Each of a puzzle's eight protruding corners is a hollow three-sided cup, and this lid closes it and shows three coloured fields, each about 25 by 22.5 mm and kite-shaped. Measured from the puzzle's middle along the corner's axis, the cup's six-sided opening reaches about 15 mm from the axis toward the sides and 20.5 mm toward the edges, with six seats 0.25 mm deep that catch at 44.8 mm at mid-length; the cup's sides stand 10.6 mm from the axis at 30 mm and lean out 16.5° above that, neighbours pass close by them, and a boss inside rises to 39.7 mm. The lid must survive a 20 N outward pull yet come off when prised with a screwdriver, for which four of the eight cups have a notch 0.8 mm deep in the rim, under the point of one kite; the puzzle stands on four of these lids, hands touch them constantly, and 160,000 are needed a year.

Hands and eyes meet this piece first, so it is glossy ABS from a polished cavity, in two plates with no slides. The wall is an even 1.6 mm, 1.3 mm at the brim.

Three kite faces meet at the tip. Each is a shallow pillow of 150 mm radius, because a flat gloss face would show the slightest sink as a hollow. The ridges are rounded to 5 mm for the fingers, and the rim to 0.8 mm.

A lip about 1.2 mm thick and 4 mm deep enters the cup. It is 0.05 mm a side too large, so it sits without rattle. Six barbs, 0.25 mm high, spring into the seats; that is low enough to strip from the mould, but only after the core inside the lip has drawn back 5 mm and left the lip room to bend in. The mould therefore needs two-stage ejection: pushed off in one stroke, the lip is held between steel on both sides and the barbs shear. Their lead-in slopes 35° and their catch 55°, so the lid goes on more easily than it comes off, but still comes off. The holding force depends on 0.1 mm of moulding scatter and must be measured on first shots.

The part in CadQuery (millimetres):

```python
"""Corner cap."""

import math
import cadquery as cq

CORNER_LEAN = math.degrees(math.asin(1 / 3))  # between a corner's axis and its three cuts
THIRDS = (0, 120, 240)
SNUG = 0.05
THIN_WALL = 1.2
FINE_DRAFT = 0.6
LOW, TOP = 11, 70  # wedges are drawn between these heights
KITE_OUT, KITE_UP, KITE_TILT, DOME_R = 13.8, 51.4, 52, 150  # each kite is pillowed about this point and normal
CAP_WALL = 1.6
RIDGE_R, RIM_R, EDGE_R = 5, 0.8, 1.5
SEAM = 1.3  # of cap and cup, under the kites
CREASE, RELIEF = 30, 3  # above this height the flanks lean in, so that their stickers pass each other
LIP_NEAR, LIP_NEAR_R, LIP_FAR, LIP_FAR_R, LIP_LEVEL = 15.5, 11, 21.3, 2, 45  # the lip toward a flank and toward an edge
LIP_HIGH, LIP_EDGE_R = 4, 0.3
GRIP = 0.05  # lip and barbs are so much a side too large for the cup, and spring it open
BARB, BARB_LONG, BARB_WIDE, BARB_LEAD, BARB_BACK = 0.25, 5, 1.1, 35, 55  # height (as much as strips from the mould), base, slopes of lead-in and catch
BARB_ALONG, BARB_UP, BARB_TILT = 0.6, 44.8, 43  # of the way from flank to edge, its catch's height, the rim's fall


def tan(angle):
    return math.tan(math.radians(angle))


def side(z):
    """How far from the corner's axis a flank stands; the relief leans it in about the crease."""
    return CREASE * tan(CORNER_LEAN) + (z - CREASE) * tan(CORNER_LEAN - RELIEF)


ON_KITE = cq.Location((KITE_OUT, 0, KITE_UP), (0, 1, 0), KITE_TILT)


def corner_wedge(radius):
    """The three-sided wedge between a corner's cuts, one side toward +x, with its rising edges rounded."""
    return (
        cq.Workplane("XY", origin=(0, 0, LOW))
        .polygon(3, 4 * side(LOW))
        .workplane(offset=TOP - LOW)
        .polygon(3, 4 * side(TOP))
        .loft(ruled=True)
        .rotate((0, 0, 0), (0, 0, 1), 180)
        .edges()
        .sort(lambda edge: edge.Center().z)[3:6]
        .fillet(radius)
    )


def roof(depth):
    """All that lies so deep under the three kites and their rounded ridges."""
    kites = (
        cq.Workplane("XY", origin=(0, 0, LOW))
        .transformed(rotate=(0, 0, 30))
        .polygon(6, TOP)
        .extrude(TOP, taper=4)
    )
    dome = cq.Workplane("XY").sphere(DOME_R - depth).rotate((0, 0, 0), (0, 1, 0), 90).val()
    for turn in THIRDS:
        place = cq.Location((0, 0, 0), (0, 0, 1), turn + 60) * ON_KITE * cq.Location((0, 0, -DOME_R))
        kites = kites.intersect(cq.Workplane(obj=dome.moved(place)))
    # the three ridges are the highest edges
    return kites.edges().sort(lambda edge: edge.Center().z)[-3:].fillet(RIDGE_R - depth)


LIP_POINTS = [
    (
        (LIP_FAR if k % 2 else LIP_NEAR) * math.cos(math.radians(60 * k)),
        (LIP_FAR if k % 2 else LIP_NEAR) * math.sin(math.radians(60 * k)),
    )
    for k in range(6)
]


def lip_prism(grow, opens=1):
    """The six-sided outline of a corner cap's lip, drafted to open upward (1) or downward (-1)."""
    reach = LIP_LEVEL - LOW
    plan = cq.Workplane("XY", origin=(0, 0, LOW))
    outline = plan.polyline(LIP_POINTS).close().val()
    for radius, corners in ((LIP_NEAR_R, slice(None, 3)), (LIP_FAR_R, slice(-3, None))):
        by_distance = sorted(outline.Vertices(), key=lambda vertex: vertex.Center().Length)
        outline = outline.fillet2D(radius, by_distance[corners])
    outline = outline.offset2D(grow + reach * tan(FINE_DRAFT))[0]
    prism = (
        cq.Workplane("XY", origin=(0, 0, LOW))
        .add(outline)
        .toPending()
        .extrude(2 * reach, taper=FINE_DRAFT)
    )
    if opens == 1:
        prism = prism.rotate((0, 0, LIP_LEVEL), (1, 0, LIP_LEVEL), 180)
    return prism


def barbs():
    """Two of the six barbs that run along a corner cap's lip"""
    near, far = (cq.Vector(x, y, 0) for x, y in LIP_POINTS[:2])
    along = far - near
    out = along.cross(cq.Vector(0, 0, 1))
    middle = near + along * BARB_ALONG + cq.Vector(0, 0, BARB_UP)
    face = cq.Workplane(cq.Plane(middle, along, out)).transformed(rotate=(0, 0, -BARB_TILT), offset=(0, 0, GRIP))
    sections = []
    for high in (-SNUG, BARB):
        back, lead = high / tan(BARB_BACK), high / tan(BARB_LEAD)
        sections.append(
            face.workplane(offset=high)
            .center(0, -(BARB_WIDE + back - lead) / 2)
            .rect(BARB_LONG - 2 * lead, BARB_WIDE - back - lead)
            .val()
        )
    return cq.Workplane(obj=cq.Solid.makeLoft(sections)).mirror("XZ", union=True)


def rim_edges(body, below=0):
    """The edges on the lip's outline that lie so far below the seam."""
    skins = (
        roof(SEAM).translate((0, 0, -below)).shells().val(),
        lip_prism(GRIP).shells().val(),
    )

    def on_rim(edge):
        middle = cq.Vertex.makeVertex(*edge.positionAt(0.5).toTuple())
        return max(skin.distance(middle) for skin in skins) < 0.01

    return body.edges().filter(on_rim)


inside = (
    lip_prism(-THIN_WALL, -1)
    .intersect(roof(CAP_WALL))
    .union(roof(SEAM).translate((0, 0, -LIP_HIGH)))
)

rebate = roof(SEAM).cut(lip_prism(GRIP))  # leaves the lip
rebate = rim_edges(rebate).fillet(LIP_EDGE_R)

cap = corner_wedge(EDGE_R).intersect(roof(0))
cap = (
    cap.faces()
    .filter(lambda face: face.normalAt().z < 0)  # flanks
    .edges()
    .filter(lambda edge: edge.Center().z > CREASE)  # where they meet the kites
    .fillet(RIM_R)
)
cap = cap.cut(rebate).cut(inside)
cap = rim_edges(cap, LIP_HIGH).fillet(LIP_EDGE_R)
pair = barbs()
for turn in THIRDS:
    cap = cap.union(pair.rotate((0, 0, 0), (0, 0, 1), turn))

result = cap
```
